Marshals identify each running robot by a number on its chest. This part is the panel that carries the number.

- Seat: the front of a foam chest pad. Its usable flat area is 158 mm wide and 157 mm high, with grooves above and sloped edges round the rest.
- The number should be as large as that seat allows, without overhanging it.
- The panel comes off by hand between races.
- It sees wind at running speed, sun, sweat from the crew's hands and some scraping in falls.
- It must not have sharp corners, because people lift the robot by hand.
- One a robot, 100 a year.

The seat is 158 x 157 mm, and the number should fill it. A panel of 154 x 150 mm leaves 2 mm at each side and 7 mm in height, so it can be stuck on by eye without hanging over the slopes.

I cut it from 0.5 mm PET sheet. PET takes print, isn't harmed by damp hands, and at this thickness stays flat on soft foam where paper would crease. Laser cutting suits a plain outline at 100 a year, with no die to pay for. The corners are rounded to 4 mm, so they neither scratch hands nor start to peel. There are no pin holes. The back is plain for hook-and-loop tape, which lets the crew swap the panel between races.

The model, in CadQuery:

```python
"""Race bib."""

import cadquery as cq

BIB = (154, 150, 0.5)

result = (
    cq.Workplane("XY")
    .box(*BIB, centered=(True, True, False))
    .edges("|Z")
    .fillet(4)
)
```
